- Keeps mud and fingers off a belt drive on the outer face of a field robot's wheel leg.
- Datum: wheel axle at the leg's inner face; seen from outside, x right, y up, z outward.
- Leg: aluminium, 15 mm thick. Its edge is a round foot of radius 84 about the axle, with tangents to corners at (174, 222), (174, 330), (−59, 330) and (−41, 175), rounded 97, 9, 9 and 153.
- M4 threads in that edge, square to it, at z 7.5: (98, 21), (174, 265), (−51, 260), (−71, 60).
- Pulleys reach z 42.
- Room: z 97; y 342, where the frame passes over the turning leg.
- Sun, rain, fertiliser, stones; temperature swings of 40 K.
- 50 a year.

At 50 a year a mould for injection is out of reach, and a folded cover could not follow the leg's round foot. Vacuum forming over a simple tool can. I choose ASA because it stands sunlight.

The cover is a shallow tray, 48 mm deep with 2 mm walls, which leaves 4 mm over the pulleys. Its sides have 3° of draft so that it leaves the tool, and the outer edge is rounded 10 mm so that the sheet is not drawn thin there. It follows the leg's outline 3.8 mm outside it at the rim and 3.0 at the leg's outer face. Its top ends at y 336, 6 mm under the frame.

ASA grows about 0.07 mm per metre and kelvin more than aluminium: over 426 mm and 40 K that is 1.2 mm, or 0.6 at each end. Screwed tight, it could buckle or crack. So the gap takes soft foam tape, and the four holes are 6.6 mm for shoulder screws of 5, which gives 0.8 mm all round.

The model, in build123d:

```python
"""Drive cover left."""

import math
from build123d import *

AXLE_Z = 200
FLANGE_Z = 530
LEG_T = 15
LEG_TOP = FLANGE_Z - AXLE_Z
LEG_FOOT_R, LEG_WAIST, LEG_HEEL_X, LEG_TOE_X, LEG_KNEE_Y = 84, (-41, 175), -59, 174, 222
LEG_WAIST_R, LEG_KNEE_R, LEG_CORNER_R = 153, 97, 9
COVER_H, COVER_WALL, COVER_DRAFT, COVER_R, COVER_PLAY = 48, 2, 3, 10, 3.8
COVER_HOLE = 6.6


def at(point, way=(0, 0, 1), x_dir=None):
    """A place whose z points along way."""
    return Plane(origin=point, z_dir=way, x_dir=x_dir).location


def shifted(points, by, closed=True):
    """The corners of a polyline whose sides are moved to their right."""
    corners, out = [Vector(p) for p in points], []
    for k, corner in enumerate(corners):
        before = corner - corners[k - 1] if closed or k else corners[1] - corner
        after = corners[(k + 1) % len(corners)] - corner if closed or k < len(corners) - 1 else before
        a, b = (v.normalized().cross(Vector(0, 0, 1)) for v in (before, after))
        moved = corner + (a + b) * (by / (1 + a.dot(b)))
        out.append((moved.X, moved.Y))
    return out


def rounded(points, radii=0):
    """A face from corner points, with one radius or a radius for each corner."""
    radii = list(radii) if isinstance(radii, (list, tuple)) else [radii] * len(points)
    area = sum(a[0] * b[1] - b[0] * a[1] for a, b in zip(points, [*points[1:], points[0]]))
    with BuildSketch() as face:
        Polygon(*(points if area > 0 else points[::-1]), align=None)
        for point, radius in zip(points, radii):
            if radius:
                fillet(face.vertices().sort_by_distance(point)[0], radius)
    return face.sketch


def leg_corners():
    """The leg's corners, from where its knee side leaves the round foot to where its waist side meets it."""
    def touch(x, y, way):
        angle = math.atan2(y, x) + way * math.acos(LEG_FOOT_R / math.hypot(x, y))
        return LEG_FOOT_R * math.cos(angle), LEG_FOOT_R * math.sin(angle)
    knee = (LEG_TOE_X, LEG_KNEE_Y)
    return [touch(*knee, -1), knee, (LEG_TOE_X, LEG_TOP), (LEG_HEEL_X, LEG_TOP), LEG_WAIST, touch(*LEG_WAIST, 1)]


def leg_outline(grow=0.0, side=1):
    corners = [(side * x, y) for x, y in shifted(leg_corners(), grow, closed=False)]
    with BuildSketch() as outline:
        add(rounded(corners, [0, LEG_KNEE_R + grow, LEG_CORNER_R + grow, LEG_CORNER_R + grow, LEG_WAIST_R - grow, 0]))
        Circle(LEG_FOOT_R + grow)
    return outline.sketch


def cover_screws(side=1):
    """Four holes in the leg's edge: point and outward direction."""
    corners, holes = [Vector(p) for p in leg_corners()], []
    for k, share in ((0, 0.2), (1, 0.4), (3, 0.45), (4, 0.75)):
        run = corners[k + 1] - corners[k]
        point, out = corners[k] + run * share, run.normalized().cross(Vector(0, 0, 1))
        holes.append((Vector(side * point.X, point.Y), Vector(side * out.X, out.Y)))
    return holes


def cover_skin(height):
    """How far the cover's outside lies beyond the leg's edge, at a height above its rim."""
    return COVER_PLAY + COVER_WALL - height * math.tan(math.radians(COVER_DRAFT))


def cover_form(side, inset, below=0):
    """The cover's outside, or with inset its inside, which is the shape of the forming tool."""
    with BuildPart() as form:
        extrude(Plane.XY.offset(-below) * leg_outline(cover_skin(-below) - inset, side), amount=COVER_H + below - inset, taper=COVER_DRAFT)
        fillet(form.faces().sort_by(Axis.Z)[-1].edges(), COVER_R - inset)
    return form.part


side = 1

with BuildPart() as part:
    add(cover_form(side, 0))
    add(cover_form(side, COVER_WALL, 1), mode=Mode.SUBTRACT)
    with Locations(*[at(point + Vector(0, 0, LEG_T / 2), out) for point, out in cover_screws(side)]):
        Hole(COVER_HOLE / 2, depth=2 * COVER_PLAY)

result = part.part
```
